Twelve posts hold two carbon decks 25 mm apart in a small drone frame, so we need 4,800 a year.

An M3 screw enters each end on the axis and reaches up to 6.2 mm into the post. The screws are tightened to 0.6 N m, which presses the post's end on the laminate with about 1,000 N. Keep that pressure to about 120 MPa. The decks' edges leave a circle 8 mm across for each post.

Together the posts carry a 90 N battery load. It flies outdoors in drizzle, and every gram counts.

The screw force on the laminate matters more than the battery: even if only four posts carry it, 90 N is under 23 N each. I turn the post from 5 mm round bar in 6061-T6, 25 mm long, which leaves 1 mm of wall outside an M3 thread.

With so little metal at the end, a normal chamfer would eat the bearing face. The edges are broken by only 0.1 mm, at the rim and at the thread's mouth. The ring that remains is π(2.4² − 1.6²) = 10 mm², so 1,000 N presses with 100 MPa.

A 2.5 mm hole runs right through, as the tapping hole for both ends and to save mass. Each end is tapped 8 mm deep, so a 6.2 mm screw never reaches the end of the thread. The post is the same both ways up, and it is anodised black against the wet.

The model, in build123d:

```python
"""Standoff."""

from build123d import *

BAY_H = 25
STANDOFF_D = 5
STANDOFF_CHAMFER = 0.1  # at the rim and beyond the thread, so that each end bears on 10 mm2
STANDOFF_M, STANDOFF_CORE, STANDOFF_THREAD = 3, 2.5, 8  # tapped at both ends

with BuildPart() as post:
    Cylinder(STANDOFF_D / 2, BAY_H, align=(Align.CENTER, Align.CENTER, Align.MIN))
    Hole(STANDOFF_CORE / 2)
    for end in post.faces().filter_by(Plane.XY):
        with Locations(end):
            Hole(STANDOFF_M / 2, STANDOFF_THREAD)
    chamfer(post.faces().filter_by(Plane.XY).sort_by(SortBy.AREA)[-2:].edges(), STANDOFF_CHAMFER)

result = post.part
```
